Please design the gear that sits on a servo motor's 1.0 mm plain steel shaft. It drives an aluminium wheel: 25 teeth, module 0.3, 20°, profile shift -0.55, on an axis 4.80 mm away.

Heights are from the motor's front face. The bearing nose, 3.4 mm across, stands 0.3 mm high. The wheel's teeth lie between 0.55 and 1.10 mm. A fixed roof is at 1.25 mm, and the well round the shaft is 3.42 mm across. The centres come from two machining set-ups, so the mesh needs 0.08 mm of backlash, of which the wheel gives 0.06. The motor stalls at up to 5.6 mN m and runs at up to 38,000 rpm, in light grease. We build 20,000 servos a year with one each.

A centre distance of 4.80 mm at module 0.3 means 32 teeth in all, so this pinion has 7. Unshifted, their root circle would be 1.35 mm and leave under 0.2 mm of wall round the shaft. A shift of +0.55 balances the wheel's -0.55, raises the root to 1.68 mm and leaves 0.35 mm. The tips are turned to 2.9 mm, which keeps a land on them.

I use C360 brass, turned from bar and hobbed. It cuts cleanly at this size and can stretch onto the shaft. The bore is 0.98 mm, and 0.02 mm of interference takes the thin brass past its elastic limit, so grip is to be tested on the first lot. A lead-in at the lower end starts it on the shaft.

The pinion is 0.7 mm long. Set 0.1 mm above the nose, it covers the wheel's whole face and stays 0.15 mm below the roof. The teeth are thinned by the remaining 0.02 mm of backlash.

The model, in CadQuery:

```python
"""Motor pinion. Its lower end lies on z = 0, which is 0.4 above the motor's front face.

The levels below count from the underside of the servo, where that front face is at WINDOW_TOP.
"""

import math
import cadquery as cq

WINDOW_TOP = 18.3
MODULE = 0.3
PRESSURE_ANGLE, ROOT_R = 20, 0.1


def involute(angle):
    return math.tan(angle) - angle


TEETH, SHIFT, TIP_D = 7, 0.55, 2.9
BACKLASH = 0.02  # this gear's share, taken off its teeth
TOOTH_EDGE = 0.1
TIP_OVERRUN = 0.03  # the tooth form runs past the blank, whose turned face is the tip
PRESS = 0.02
GAP = 0.1
FACE_GAP = 0.15
FIRST_FACE = 0.55
WELL_WEB = 0.4
WELL_FLOOR = WINDOW_TOP + WELL_WEB
FIRST_Z = WELL_FLOOR + FACE_GAP
BRIDGE_UNDER = FIRST_Z + FIRST_FACE + FACE_GAP
MOTOR_SHAFT_D = 1
MOTOR_NOSE_H = 0.3
MOTOR_PINION_Z = WINDOW_TOP + MOTOR_NOSE_H + GAP
MOTOR_PINION_L = BRIDGE_UNDER - FACE_GAP - MOTOR_PINION_Z


def polar(radius, angle):
    return radius * math.cos(angle), radius * math.sin(angle)


def flank(tip_d):
    """One flank, as radius and angle from the tooth's middle: three points of the root fillet, then the involute."""
    pressure = math.radians(PRESSURE_ANGLE)
    pitch = MODULE * TEETH / 2
    base, root, tip = pitch * math.cos(pressure), pitch - MODULE * (1.25 - SHIFT), tip_d / 2
    thick = MODULE * (math.pi / 2 + 2 * SHIFT * math.tan(pressure)) - BACKLASH
    radii = [root + ROOT_R + (tip - root - ROOT_R) * k / 6 for k in range(7)]
    side = [(r, thick / (2 * pitch) + involute(pressure) - involute(math.acos(min(1, base / r)))) for r in radii]
    return [(root + rise * ROOT_R, side[0][1] + spread * ROOT_R / root) for rise, spread in ((0, 0.9), (0.3, 0.27))] + side


def toothed(teeth, side):
    """The outline of a gear with that flank; the first tooth points along +x."""
    (root, foot), (tip, _), step = side[0], side[-1], 2 * math.pi / teeth
    outline = cq.Workplane("XY").moveTo(*polar(root, -foot))
    for middle in (k * step for k in range(teeth)):
        rising = [polar(r, middle - a) for r, a in side]
        falling = [polar(r, middle + a) for r, a in reversed(side)]
        outline = (
            outline.threePointArc(rising[1], rising[2])
            .spline(rising[3:], includeCurrent=True)
            .threePointArc(polar(tip, middle), falling[0])
            .spline(falling[1:-2], includeCurrent=True)
            .threePointArc(falling[-2], falling[-1])
            .threePointArc(polar(root, middle + step / 2), polar(root, middle + step - foot))
        )
    return outline.close()


bore, tip, top = (MOTOR_SHAFT_D - PRESS) / 2, TIP_D / 2, MOTOR_PINION_L

# A blank, turned to that outline of radii and heights, with its teeth cut
blank = (
    cq.Workplane("XZ")
    .polyline([(bore + TOOTH_EDGE, 0), (tip, 0), (tip, top - TOOTH_EDGE), (tip - TOOTH_EDGE, top), (bore, top), (bore, TOOTH_EDGE)])
    .close()
    .revolve(360, (0, 0, 0), (0, 1, 0))
)
result = blank.intersect(toothed(TEETH, flank(TIP_D + TIP_OVERRUN)).extrude(top))
```
